- Holds the lower pin of a wafer dryer's door, and feeds nitrogen at up to 2.4 bar through that hollow pin to the door's seal.
- Datum: x 0 on the pin's axis (outward positive), y 0 at the gas inlet's height, z 0 at the door's front plane. Millimetres.
- Pin: steel, diameter 6, at z −7, with 20 of its length held here. An O-ring 6.4 across sits on the held part.
- Door: lower edge at y 25.9, on a 1.6 thrust washer. Its side edge, at x −27, swings forward past the block.
- Bowl's front plate: face at z −25, M6 threads at x −15.5, y ±15. A 16 hole at x −3.5, y 0 admits an R1/8 fitting from behind.
- Cabinet recess: edges at x 12 and y −29.3, corner radius 16; keep 5 clear.
- Load: 300 N forward on the pin.
- Wet, to 70 °C; 120 a year.

Pin socket, gas passage and mounting share one milled block of PVDF, 31.5 × 48.5 × 25 mm, which water can't rust.

**Pin:** the 5.9 mm bore grips it over 20 mm. Its mouth is opened to 7 mm so the O-ring enters uncut. The door pulls about 21 mm from the socket's middle: 300/(6 × 20) + 6 × 300 × 21/(6 × 20²) = 18 MPa at the mouth. Polypropylene yields near 30 when cold but only near 15 at 70 °C, so a socket of it would be overloaded by about a fifth when hot. The block is therefore of PVDF, which still yields near 30 at 70 °C. The pin's hold is still to be tested at that heat.

**Gas:** a 3 mm hole runs on below the pin and meets the Rp 1/8 port from behind. The port lies 3.5 mm inboard of the pin, which leaves 5.6 mm of wall outside its thread.

**Mounting:** the two holes are 9 mm, for steel sleeves that take the screws' clamping force. The plastic would creep under it. 

**Outline:** the inner front edge lies 25.2 mm from the pin, inside the door edge's 27 mm sweep.

CAD program (OpenSCAD, mm):

```openscad
// Lower hinge block, of PVDF: at 70 C polypropylene would yield under the pin.

$fn = 96;

BSP_8TH = 9.73;
BSP_8TH_PITCH = 0.907;
PORT_DEPTH = 10.5;
CAP_BORE = 11;
LIMITER_D = 9;
LIMITER_HEAD = 1;
DOOR_HALF = 160;
DOOR_R = 11;
HINGE_R = 3.5;
HINGE_U = 153;
HINGE_W = -7;
HINGE_WIDE = 31.5;
HINGE_HIGH = 48.5;
HINGE_SCREW_U = 137.5;
HINGE_SCREW_V = 15;
HINGE_SINK = 7;
HINGE_EDGE = 1;
PIN_D = 6;
PIN_SEAT = 20;
PIN_MOUTH = 7;
PIN_FIT = 0.1;
GAS_WAY = 3;
SEAL_FEED_U = 149.5;
SEAL_FEED_D = 8.5;
FRONT_PLATE_Z = -25;

inner = DOOR_HALF - HINGE_WIDE - HINGE_U;
outer = DOOR_HALF - HINGE_U;
end = HINGE_HIGH / 2;
eps = 0.001;

function core_hole(d, pitch) = round((d - pitch + 0.01) * 10) / 10;

// A hole from the origin up along z.
module drill(d, depth) {
    translate([0, 0, -eps])
        cylinder(d = d, h = depth + eps);
}

// Blind tapped hole; the core hole runs two pitches further.
module tap(d, pitch, depth) {
    drill(d, depth);
    drill(core_hole(d, pitch), depth + 2 * pitch);
}

module countersink(d) {
    translate([0, 0, -eps])
        cylinder(r1 = d / 2 + eps, r2 = d / 4, h = d / 4 + eps);
}

module outline() {
    hull() {
        translate([outer - DOOR_R, DOOR_R - end])
            circle(DOOR_R);
        translate([inner + HINGE_R, end - HINGE_R])
            circle(HINGE_R);
        polygon([
            [inner, -end],
            [outer - DOOR_R, -end],
            [outer, end],
            [inner + HINGE_R, end]
        ]);
    }
}

// The block, chamfered all round its top face.
module body() {
    hull() {
        translate([0, 0, FRONT_PLATE_Z])
            linear_extrude(-FRONT_PLATE_Z - HINGE_EDGE)
                outline();
        translate([0, 0, -eps])
            linear_extrude(eps)
                offset(delta = -HINGE_EDGE)
                    outline();
    }
}

difference() {
    body();

    for (side = [-1, 1])
        translate([HINGE_SCREW_U - HINGE_U, side * HINGE_SCREW_V, 0])
            rotate([180, 0, 0]) {
                drill(LIMITER_D, -FRONT_PLATE_Z + eps);
                drill(CAP_BORE, HINGE_SINK + LIMITER_HEAD);
            }

    // the seal's gas comes in from behind
    translate([0, end, HINGE_W])
        rotate([90, 0, 0]) {
            drill(PIN_D - PIN_FIT, PIN_SEAT);
            countersink(PIN_MOUTH);
            drill(GAS_WAY, end + 3);
        }

    translate([SEAL_FEED_U - HINGE_U, 0, FRONT_PLATE_Z]) {
        tap(BSP_8TH, BSP_8TH_PITCH, PORT_DEPTH);
        drill(SEAL_FEED_D, HINGE_W - FRONT_PLATE_Z + GAS_WAY / 2 + 0.5);
    }
}
```
